The pinion passes torque from a planetary gearbox to the wheel of a robot's tool drive. Distances run from the shoulder of the gearbox shaft toward its free end.

- Shaft: 20 mm, 27 mm long, with a 6 x 6 x 22 key and an M8 thread in its end, for a screw with a 28 mm washer.
- Wheel: 64 teeth, module 2, 20°, axis 124 mm away; its teeth lie at 24 to 40 mm.
- Torque at the wheel: 15 N m, reversing at every pick.
- Room: a 50 mm hole for the first 18 mm, then a 128 mm bore that ends at 42 mm.
- Greased, inside a closed housing.
- 40 a year.

At module 2, a 124 mm centre distance and a 64-tooth wheel leave 60 teeth for the pinion. I turn it from quenched and tempered 42CrMo4 bar, hob the teeth and broach the keyway.

The shaft ends only 3 mm into the tooth band. A 24 mm long, 40 mm hub therefore reaches back to the shoulder and gives the key its length. A 30 mm recess, 12 mm deep, takes the washer. Its floor is 1 mm beyond the shaft's end, so the screw clamps the pinion and not the shaft.

The tooth force is 15/0.064 = 234 N, about 17 MPa in bending on a 16 mm face. That allows eight 24 mm holes, which save 0.45 kg. They leave only 2.5 mm of rim under the tooth roots, enough for this load but not for a much larger one.

The part in CadQuery (millimetres):

```python
"""Pinion. Z runs from its free face, with the recess, back to the gearbox shaft's shoulder at z = 40."""

from math import acos, cos, degrees, pi, radians, sin, tan
import cadquery as cq

LEAD_IN = 0.5
MODULE = 2
PINION_TEETH = 60
BACKLASH = 0.04
GEAR_WIDTH = 16
PINION_HUB = 40
PINION_HUB_LENGTH = 24
GEAR_HOLE = 24
GEAR_HOLE_CIRCLE = 86
PINION_KEY = (6, 6, 22, 3.5)
PINION_RECESS = 30
PINION_RECESS_DEPTH = 12
SQUARE_SHAFT = 20


def polar(radius, angle):
    return radius * cos(radians(angle)), radius * sin(radians(angle))


def keyway_top(key, shaft):
    return shaft / 2 - key[3] + key[1] + 0.3


def keyway(key, shaft, start, end):
    return (
        cq.Workplane("XY", origin=(0, 0, start))
        .box(keyway_top(key, shaft), key[0], end - start, centered=(False, True, False))
    )


def gear_outline(teeth):
    """Involute teeth of 20 degrees, the first on +X."""
    pitch, pressure = MODULE * teeth / 2, radians(20)
    base, radii = pitch * cos(pressure), (pitch - 1.25 * MODULE, pitch, pitch + MODULE)
    half = [degrees((pi * MODULE / 2 - BACKLASH) / (2 * pitch) + tan(pressure) - pressure - tan(acos(base / r)) + acos(base / r)) for r in radii]
    step = 360 / teeth
    sketch = cq.Workplane("XY").moveTo(*polar(radii[0], -half[0]))
    for k in range(teeth):
        at = 360 * k / teeth
        sketch = (
            sketch
            .threePointArc(polar(radii[1], at - half[1]), polar(radii[2], at - half[2]))
            .threePointArc(polar(radii[2], at), polar(radii[2], at + half[2]))
            .threePointArc(polar(radii[1], at + half[1]), polar(radii[0], at + half[0]))
            .threePointArc(polar(radii[0], at + step / 2), polar(radii[0], at + step - half[0]))
        )
    return sketch.close()


def gear(teeth, bore, hub, hub_length, edge, key):
    """Cut from bar that is sold quenched and tempered; the teeth are greased before the lid goes on."""
    return (
        gear_outline(teeth)
        .extrude(GEAR_WIDTH)
        .faces(">Z").workplane(origin=(0, 0, 0))
        .polarArray(GEAR_HOLE_CIRCLE / 2, 22.5, 360, 8)
        .hole(GEAR_HOLE)
        .faces(">Z").workplane(origin=(0, 0, 0))
        .circle(hub / 2)
        .extrude(hub_length)
        .faces(">Z").edges().chamfer(edge)
        .faces(">Z").workplane(origin=(0, 0, 0))
        .hole(bore)
        .faces(">Z").edges(cq.selectors.RadiusNthSelector(0)).chamfer(LEAD_IN)
        .cut(keyway(key, bore, 0, GEAR_WIDTH + hub_length))
    )


result = (
    gear(PINION_TEETH, SQUARE_SHAFT, PINION_HUB, PINION_HUB_LENGTH, 1, PINION_KEY)
    .faces("<Z").workplane(origin=(0, 0, 0))
    .circle(PINION_RECESS / 2)
    .cutBlind(-PINION_RECESS_DEPTH)
    .faces("<Z").edges(cq.selectors.NearestToPointSelector((0, 0, 0))).chamfer(LEAD_IN)
)
```
